Join a robot's thigh tube to the cross shaft of its hip. Datum: the shaft's middle, y along the shaft, x along the thigh.

The shaft's ends are 8 mm round, with flats 5.96 mm apart from y = ±26 to the end faces at ±30, and an M4 thread in each face. The hip housing between them reaches y = ±24 and a radius of 22 mm about the shaft. The leg must slide on and off with the shaft in place. The thigh swings 85 degrees up and down from level to its stops, and the body's upright covers come within 10.6 mm of the shaft's axis.

The tube is 24 mm outside and 22.4 mm inside, starts at x = 63 and has four 3.1 mm holes round it at x = 69. A 5 mm motor lead comes out along its axis through a grommet for an 11 mm hole in a 3 mm wall, standing 1.5 mm proud. It then has to turn sideways at a bend radius of at least 15 mm. A clip on the +y side holds it there, falling 18 degrees toward -z. The clip's tongue, 11.7 mm wide, 4.8 mm high and 3.4 mm deep, is bonded into a pocket at x = 31.5.

A landing puts 12 N m about the shaft. Six a year.

Landing torque goes through two pairs of small flats, so the material is 7075-T6, milled from a block. Each arm has a 6 mm slot, open at the back, that slides over the shaft's flats, and a countersunk M4 screw holds it. The slot is 3.5 mm deep in a 7 mm arm. With 6 N m a side, the pressure at the flats' edges is about 400 MPa, below the alloy's yield near 500, so I keep the slots to a close tolerance.

The arms stand 53 mm apart, 2.5 mm clear of the housing on each side. The lead sets their length: the gap ends at x = 45, so after the grommet and a 15 mm bend the lead runs 28.5 mm from the shaft, 4 mm clear of the housing. Falling 18 degrees, it passes under the +y arm with 0.9 mm to spare, and its clip sits in that arm's last pocket.

Beyond the bridge, a 22.2 mm spigot, 12 mm long, enters the tube. Its 16 mm bore passes the lead, and its 3.1 mm wall takes four M3 threads.

CAD program (build123d, mm):

```python
"""Fork. Two slotted arms that rise into a round collar, with a spigot for the thigh tube."""

import math
from collections import namedtuple
from build123d import *

GROMMET_HOLE = 11
GROMMET_WALL = 3
FORK_IN, FORK_OUT, FORK_BACK, FORK_L, FORK_GAP_L, FORK_ARM, FORK_HUB, FORK_R = 26.5, 33.5, 6, 63, 45, 10, 15, 14
BRIDGE_R = 12  # the bridge falls to this height at the gap, so that it stays off the covers when the thigh is on its stop
SHAFT_FLATS, FORK_SLOT_DEPTH, SLOT_R = 6, 3.5, 6
SPIGOT_D, SPIGOT_L, SPIGOT_BORE = 22.2, 12, 16  # inside the thigh tube
FORK_SLOTS = [(-FORK_HUB, 4, SHAFT_FLATS), (17, 19, 5), (31, 32, 5)]  # from x, to x, height
THREAD = {2: 0.4, 2.5: 0.45, 3: 0.5, 4: 0.7}
Bore = namedtuple("Bore", "at way d depth tap threaded sink", defaults=(0, 0, 0))
UP, DOWN = (0, 0, 1), (0, 0, -1)


def tapped(at, way, size, depth, through=False):
    """A metric thread; a blind one is drilled two pitches deeper."""
    return Bore(at, way, round(size - THREAD[size], 2), depth if through else depth + 2 * THREAD[size], size, depth)


def polar(r, angle, z=0):
    return (r * math.cos(math.radians(angle)), r * math.sin(math.radians(angle)), z)


def drill(holes):
    """Cuts a list of holes into the part that is being built."""
    cutters = []
    for h in holes:
        wide, start = (h.tap or h.d) / 2, Plane(h.at, z_dir=h.way)
        mouth = [(h.sink / 2, 0), (wide, h.sink / 2 - wide)] if h.sink else [(wide, 0)]
        step = [(wide, h.threaded), (h.d / 2, h.threaded)] if 0 < h.threaded < h.depth else []
        side = [(0, 0), *mouth, *step, (h.d / 2 if step else wide, h.depth), (0, h.depth)]
        cutters.append(start * Solid.revolve(Face(Wire.make_polygon([(r, 0, z) for r, z in side])), 360, Axis.Z))
    add(cutters, mode=Mode.SUBTRACT)


def outline(points, plane=Plane.XY, radius=0):
    with BuildSketch(plane) as sketch:
        Polygon(*points, align=None)
        if radius:
            fillet(sketch.vertices(), radius)
    return sketch.sketch


def both(xs):
    return [s * x for x in xs for s in (-1, 1)]


SLOT_Y = FORK_IN + FORK_SLOT_DEPTH - SLOT_R
SPIGOT_SCREW_X, SPIGOT_WAYS = FORK_L + SPIGOT_L / 2, [(0, 1, 0), UP, (0, -1, 0), DOWN]


def round_spigot(d):
    """The places of the tube's four screws on this diameter, each with the way in."""
    return [((SPIGOT_SCREW_X, y * d / 2, z * d / 2), (0, -y, -z)) for _, y, z in SPIGOT_WAYS]


FORK_HOLES = [Bore((0, s * FORK_OUT, 0), (0, -s, 0), 4.3, 4, sink=9) for s in (1, -1)] + [tapped(*p, 3, (SPIGOT_D - SPIGOT_BORE) / 2 + 0.2, True) for p in round_spigot(SPIGOT_D)]

arm, hub, shoulder = FORK_ARM / 2, FORK_HUB / 2, polar(FORK_R, 55)[:2]
with BuildPart() as fork:
    with BuildSketch():
        with BuildLine():
            Polyline((FORK_L, 0), (0, 0), (0, FORK_OUT), (32.5, FORK_OUT))
            TangentArc((32.5, FORK_OUT), (FORK_L, FORK_R + 0.5), tangent=(1, 0))
            Line((FORK_L, FORK_R + 0.5), (FORK_L, 0))
        make_face()
        mirror(about=Plane.XZ)
        with Locations((FORK_GAP_L - 50, 0)):
            RectangleRounded(100, 2 * FORK_IN, 16, mode=Mode.SUBTRACT)
    extrude(amount=FORK_R + 1, both=True)
    with BuildSketch(Plane.YZ.offset(-hub)):
        with BuildLine():
            CenterArc((0, 0), FORK_R, 55, 35)
            TangentArc(shoulder, (FORK_IN - 0.5, arm), tangent=polar(1, -35)[:2])
            Polyline((FORK_IN - 0.5, arm), (FORK_OUT + 1, arm), (FORK_OUT + 1, 0), (0, 0), (0, FORK_R))
        make_face()
        mirror(about=Plane.YZ)
        mirror(about=Plane.XZ)
    extrude(amount=FORK_L + hub, mode=Mode.INTERSECT)
    slope = [(-hub, BRIDGE_R), (FORK_GAP_L, BRIDGE_R), (FORK_L, FORK_R + 0.5)]
    extrude(outline(slope[::-1] + [(x, -z) for x, z in slope], Plane.XZ), FORK_OUT + 1, both=True, mode=Mode.INTERSECT)
    for y in (FORK_OUT, -FORK_IN):
        with BuildSketch(Plane.XZ.offset(-y)) as eye:
            Polygon((-FORK_BACK, -hub), (6, -hub), (16, -arm), (16, arm), (6, hub), (-FORK_BACK, hub), align=None)
            fillet(eye.vertices().group_by(Axis.X)[0], 4.5)
            fillet([v for v in eye.vertices() if abs(v.X - 6) < 0.1], 10)
        extrude(amount=FORK_OUT - FORK_IN)
    for x0, x1, height in FORK_SLOTS:  # the first takes the shaft's flats, the last the tongue of the lead's clip
        with BuildSketch():
            with Locations([((x0 + x1) / 2, y) for y in both([SLOT_Y])]):
                SlotCenterToCenter(x1 - x0, 2 * SLOT_R)
        extrude(amount=height / 2, both=True, mode=Mode.SUBTRACT)
    end = FORK_L + SPIGOT_L
    revolve(outline([(FORK_L, 0), (FORK_L, SPIGOT_D / 2), (end - 0.5, SPIGOT_D / 2), (end, SPIGOT_D / 2 - 0.5), (end, 0)]), Axis.X)
    drill([Bore((end, 0, 0), (-1, 0, 0), SPIGOT_BORE, end - FORK_GAP_L - GROMMET_WALL)])
    drill([Bore((FORK_GAP_L, 0, 0), (1, 0, 0), GROMMET_HOLE, GROMMET_WALL)] + FORK_HOLES)

result = fork.part
```
